A removable grease cup hangs under the floor of a gas grill and slides out forwards on a pair of these, 30,000 a year, in warm fat. Heights count down from the floor's underside: the only places to fix to are flat gutter bottoms at 3 mm, which run crosswise from 52 to 76 mm in front of and behind the middle, and the cup's base must ride at 33 mm. The cup is 114 mm wide and 24 mm high, weighs 6 N full and is lifted 2 mm before it slides, all inside a housing that measures 150 mm from front to back and has its floor at 37 mm. It leaves through a window in the housing's front, whose top edge is at 6 mm.

The cup needs a support below and a guide beside it, hung from gutters 30 mm higher. A Z-section gives all three faces in one strip. The top flange, 15 mm wide, turns outwards under the gutters, where welding electrodes can reach it. The wall drops 30 mm, and a 12 mm foot turns inwards beneath the cup.

The wall stands 0.75 mm from the cup's side. Above the cup 6 mm is free under the gutters, but only 3 mm in the window, still enough for the 2 mm lift.

At 144 mm long the runner leaves 3 mm at each end of the housing and overlaps each gutter by 20 mm, room for spot welds. The foot is 1 mm thick and clears the housing's floor by 3 mm.

With 3 N on each runner, 1 mm 304 stainless is ample. It is stamped and bent in a progressive die, then tumbled to take the burr off the sliding edges.

CAD program (FreeCAD, mm):

```python
"""Cup runner."""

import FreeCAD as App
import Part
from FreeCAD import Vector

T = 1
LAP = 15  # spot-welded flanges
GUTTER_H = 3
CUP_DROP = 33
RUNNER_L, RUNNER_W = 144, 12

profile = [
    (LAP, -GUTTER_H),
    (0, -GUTTER_H),
    (0, -CUP_DROP),
    (-RUNNER_W, -CUP_DROP),
    (-RUNNER_W, -CUP_DROP - T),
    (T, -CUP_DROP - T),
    (T, -GUTTER_H - T),
    (LAP, -GUTTER_H - T),
]
points = [Vector(x, -RUNNER_L / 2, z) for x, z in profile]
runner = Part.Face(Part.makePolygon(points + points[:1])).extrude(Vector(0, RUNNER_L, 0))

# bends: T inside, 2 * T outside
for x, z, radius in [
    (0, -GUTTER_H, 2 * T),
    (T, -GUTTER_H - T, T),
    (0, -CUP_DROP, T),
    (T, -CUP_DROP - T, 2 * T),
]:
    corner = [
        e for e in runner.Edges
        if all(abs(v.X - x) < 1e-5 and abs(v.Z - z) < 1e-5 for v in e.Vertexes)
    ]
    runner = runner.makeFillet(radius, corner)

result = runner
Part.show(result)
```
